This tray holds a toy drone's cell and charging board, and clips into the belly without tools. From the middle of the pack's underside, x runs toward the tail and z up. The cell is 47 x 17 x 11.5 mm; the board, 17.2 x 11.5 x 1 mm, stands upright across the pack at x -23, with a USB inlet 7.5 x 2.45 mm on its front that must open downward, and a charge lamp behind it at y -6. The hull's bay is 68.8 x 20.7 mm, with its mouth at z 2.3 and its roof at z 15.2; stops 1.1 mm wide stand at x -31, y ±5.9 and x 31, y ±8.2, guide ribs on its sides at x ±22 leave 20.3 mm between them, and each end has a sill at z 3.6, 8.6 mm wide. The 22 g pack must stay in through crashes, come out between finger and thumb, and refuse to enter reversed. A lid closes the top at z 14. Yearly: 200,000.

Latches moulded in one with the tray save springs and screws, so it is an ABS moulding. The body is 61.8 x 20.1 mm, 0.1 mm clear of the stops at each end and of the guide ribs at each side. Its walls are 1.25 mm thick at the foot, and draft thins them to 1.0 mm at the rim.

- **Latches:** one hangs from the top of each end, 8 mm wide and 1.4 mm thick. Its barb hooks 0.6 mm over the sill. Bending that far over 8.9 mm strains it by 1.5 x 1.4 x 0.6 / 8.9² = 1.6 %. Hung from the top, the latches bring their free ends to the belly, where lipped tabs are pinched to draw the pack out.
- **Belly plate:** 70 x 22 mm, 2.1 mm thick at its edges and 1.2 mm under the cell. Its corners guard the tabs against knocks.
- **Keys:** two ribs on the front end at y ±8.2 pass outside the front stops. Turned round, they meet the rear stops and the pack will not enter.
- **Board:** ribs hold its edges upright. The floor has an opening for the inlet and a small window for the lamp.

The part in FreeCAD (millimetres):

```python
"""Battery case."""

import math
import FreeCAD as App
import Part
from FreeCAD import Vector

WALL = 1.2
RIB = 1.1
SKIN_DRAFT = 2.5
RIB_DRAFT = 0.6
SIDES = (1, -1)
PACK_X = 30
PACK_SIZE = (70, 22, 15)
CASE_HALF, CASE_FLANGE, CASE_WALL, LID_T, LID_LIP = (30.9, 10.05), 2.1, 1.25, 1.0, 1.2
LATCH_W, LATCH_T, LATCH_Z, LATCH_BARB, LATCH_DRAFT = 8, 1.4, 3.7, 0.7, 3
LATCH_X = PACK_SIZE[0] / 2 - LATCH_BARB  # the latch's outer face, under its barb
TAB_HALF, TAB_LIP, GUARD_Y = 6.5, 0.9, 7.5  # each latch ends in a tab with lips to draw the pack by, between two guards
KEY_Y = 8.2
KEY_X = -33.9
PLUG_X = 4.5
SOCKET_SIZE = (5, 10, 7)
SOCKET_X = PLUG_X - PACK_X
PACK_BOARD, PACK_BOARD_X, PACK_BOARD_SLOT = (17.2, 11.5, 1.0), SOCKET_X + SOCKET_SIZE[0] / 2, 7.9
USB_SIZE = (7.5, 5, 2.45)
CHARGE_LAMP = (-6, 1.9)
LAMP_WINDOW = (3.2, 2)  # in the belly plate, between board and cell


def lean(height, angle):
    return height * math.tan(math.radians(angle))


def oblong(x0, x1, y0, y1, z, radius=0):
    """A closed rectangular wire at height z, its corners rounded by radius."""
    if not radius:
        return Part.makePolygon([Vector(x, y, z) for x, y in ((x0, y0), (x1, y0), (x1, y1), (x0, y1), (x0, y0))])
    centres = [(x1 - radius, y1 - radius), (x0 + radius, y1 - radius), (x0 + radius, y0 + radius), (x1 - radius, y0 + radius)]
    arcs = [Part.makeCircle(radius, Vector(x, y, z), Vector(0, 0, 1), 90 * i, 90 * (i + 1)) for i, (x, y) in enumerate(centres)]
    edges = []
    for i, arc in enumerate(arcs):
        following = arcs[(i + 1) % 4]
        edges += [arc, Part.makeLine(arc.Vertexes[-1].Point, following.Vertexes[0].Point)]
    return Part.Wire(edges)


def prism(size, z0, z1, angle=0, level=None, radius=0):
    """The oblong (x0, x1, y0, y1) drawn out from z0 to z1. It has its own size at level, and its walls lean in by angle as they rise."""
    x0, x1 = sorted(size[:2])
    y0, y1 = sorted(size[2:])
    if not angle:
        return Part.Face(oblong(x0, x1, y0, y1, z0, radius)).extrude(Vector(0, 0, z1 - z0))
    if level is None:
        level = z0
    wires = []
    for z in (z0, z1):
        d = lean(z - level, angle)
        wires.append(oblong(x0 + d, x1 - d, y0 + d, y1 - d, z, radius - d if radius else 0))
    return Part.makeLoft(wires, True, True)


def across(corners, half):
    """A side view (x, z) drawn out to y = +-half."""
    points = [Vector(x, -half, z) for x, z in corners]
    return Part.Face(Part.makePolygon(points + points[:1])).extrude(Vector(0, 2 * half, 0))


def latch_gap():
    """Side view of the gap between the end of the case and its latch."""
    root, top = CASE_HALF[0] + 0.1, PACK_SIZE[2] - LID_T - LATCH_T
    slant, leg = lean(top, RIB_DRAFT), LATCH_X - LATCH_T
    return [(root, 0), (leg, 0), (leg - slant, top), (root + slant, top)]


def latch_strip():
    """The width of the latches, which narrows toward their roots."""
    size = (-60, 60, -LATCH_W / 2, LATCH_W / 2)
    return prism(size, CASE_FLANGE, PACK_SIZE[2], LATCH_DRAFT).fuse(prism(size, 0, CASE_FLANGE)).removeSplitter()


def tab_lips():
    """The lips on the tabs, to each side of the barbs."""
    lip = [(LATCH_X - 0.5, 0), (LATCH_X + LATCH_BARB - 0.3, 0), (LATCH_X + LATCH_BARB, 0.3), (LATCH_X + LATCH_BARB, TAB_LIP), (LATCH_X - 0.5, TAB_LIP)]
    return [across([(way * u, z) for u, z in lip], (TAB_HALF - LATCH_W / 2) / 2).translated(Vector(0, side * (TAB_HALF + LATCH_W / 2) / 2, 0)) for way in SIDES for side in SIDES]


def make_battery_case():
    (x, y), (length, width, height) = CASE_HALF, PACK_SIZE
    top, gap = height - LID_T, latch_gap()
    # belly plate, whose corners guard the tabs; body, with the keys on its front end
    case = prism((-length / 2, length / 2, -width / 2, width / 2), 0, CASE_FLANGE, -SKIN_DRAFT, CASE_FLANGE, 1.5)
    for way in SIDES:
        case = case.cut(prism((way * gap[0][0], way * length, -GUARD_Y, GUARD_Y), 0, CASE_FLANGE))
    case = case.fuse(prism((-x, x, -y, y), CASE_FLANGE, top, RIB_DRAFT, radius=1.5)).removeSplitter()
    keys = [prism((KEY_X, 0.6 - x, side * KEY_Y - RIB / 2, side * KEY_Y + RIB / 2), CASE_FLANGE, top, RIB_DRAFT, CASE_FLANGE + 4) for side in SIDES]
    case = case.multiFuse(keys).removeSplitter()
    # a latch hangs from each end; its barb hooks over a sill in the hull, and finger and thumb pinch the tabs to free the pack
    latch = [(x - 0.8, 0), gap[0], gap[3], gap[2], gap[1], (LATCH_X - 0.05, 0), (LATCH_X, LATCH_Z), (LATCH_X + LATCH_BARB, LATCH_Z), (LATCH_X + LATCH_BARB, LATCH_Z + 0.4),
             (LATCH_X, LATCH_Z + 2.4), (LATCH_X - 0.12, top - 0.5), (LATCH_X - 0.6, top), (x - 0.8, top)]
    latches = [across([(way * u, z) for u, z in latch], LATCH_W).common(latch_strip()) for way in SIDES]
    case = case.multiFuse(latches).removeSplitter()
    tabs = [across([(way * u, z) for u, z in latch], TAB_HALF).common(prism((way * (x + 1), way * length, -y, y), 0, CASE_FLANGE)) for way in SIDES]
    case = case.multiFuse(tabs).removeSplitter()
    case = case.multiFuse(tab_lips()).removeSplitter()
    case = case.cut(prism((CASE_WALL - x, x - CASE_WALL, CASE_WALL - y, y - CASE_WALL), WALL, top + 1, -RIB_DRAFT, radius=0.5))
    # ribs that hold the board's edges; openings for the inlet and the charge lamp
    ribs = [prism((u, u + RIB, side * PACK_BOARD_SLOT, side * (y - 0.6)), WALL - 0.2, top - LID_LIP - 0.3, RIB_DRAFT, WALL)
            for u in (PACK_BOARD_X - 0.05 - RIB, PACK_BOARD_X + PACK_BOARD[2] + 0.05) for side in SIDES]
    case = case.multiFuse(ribs).removeSplitter()
    case = case.cut(prism((PACK_BOARD_X - USB_SIZE[2] - 0.3, PACK_BOARD_X + 0.2, -USB_SIZE[0] / 2 - 0.3, USB_SIZE[0] / 2 + 0.3), 0, WALL, radius=0.5))
    lamp_x, lamp_y = PACK_BOARD_X + PACK_BOARD[2] + 0.6 + LAMP_WINDOW[0] / 2, CHARGE_LAMP[0]
    half, radius = LAMP_WINDOW[0] / 2, LAMP_WINDOW[1] / 2
    a, b = Vector(lamp_x - half + radius, lamp_y - radius, 0), Vector(lamp_x + half - radius, lamp_y - radius, 0)
    c, d = Vector(lamp_x + half - radius, lamp_y + radius, 0), Vector(lamp_x - half + radius, lamp_y + radius, 0)
    window = Part.Wire([
        Part.LineSegment(a, b).toShape(),
        Part.Arc(b, Vector(lamp_x + half, lamp_y, 0), c).toShape(),
        Part.LineSegment(c, d).toShape(),
        Part.Arc(d, Vector(lamp_x - half, lamp_y, 0), a).toShape(),
    ])
    case = case.cut(Part.Face(window).extrude(Vector(0, 0, WALL)))
    return case.removeSplitter()


result = make_battery_case()
Part.show(result)
```
